On each side of a camera gimbal, the yoke ends in a round rim that needs a light cover against dust and fingers. The rim is 20 mm across outside and 17.2 mm inside, with a recess 2.5 mm deep; on one of the two sides, two M2 pan heads stand on its floor, 4 mm wide and 1.6 mm high on 12 mm centres, and a 1 mm camera lead crosses the middle, up to 0.3 mm below the rim. The cover turns with the gimbal, carries no load, must come off for service, and is needed 300 times a year.

With no load to carry, the cover only has to be light and stay centred. I sinter it in PA12 as a 20 mm disc, 1.3 mm high in the middle and bevelled at the edge, so it ends flush with the rim.

The lead comes almost up to the rim, so nothing may fill the recess. The locating spigot is therefore a thin ring, from 15 to 17 mm diameter and 1.2 mm deep, which enters the bore with 0.1 mm of play all round and leaves the middle open.

The ring passes over the outer slopes of the screw heads with less than 0.1 mm to spare. That is tight for a sintered part, so the first ones need a trial fit. Adhesive that softens with gentle heat holds the cover, which saves screws and still lets it come off.

The model, in build123d:

```python
"""Yoke cap."""

from functools import cache
from build123d import *

CAP_D = 20


def turned(x, y, degrees):
    v = Vector(x, y).rotate(Axis.Z, degrees)
    return v.X, v.Y


def outline(points, r=0):
    face = Face(Wire.make_polygon([Vector(*p) for p in points]))
    return face.fillet_2d(r, face.vertices()) if r else face


def spun(points, on=Plane.XY, mode=Mode.ADD, arc=360, start=0):
    """A profile of (radius, height) revolved about the plane's normal."""
    face = on * outline([(*turned(r, 0, start), z) for r, z in points])
    revolve(face, Axis(on.origin, on.z_dir), arc, mode=mode)


@cache
def make_yoke_cap():
    with BuildPart() as p:
        spun([(0, 0), (7.5, 0), (7.5, -1.2), (CAP_D / 2 - 1.5, -1.2), (CAP_D / 2 - 1.5, 0), (CAP_D / 2, 0), (CAP_D / 2 - 0.8, 1.1), (0, 1.3)])
    return p.part


result = make_yoke_cap()
```
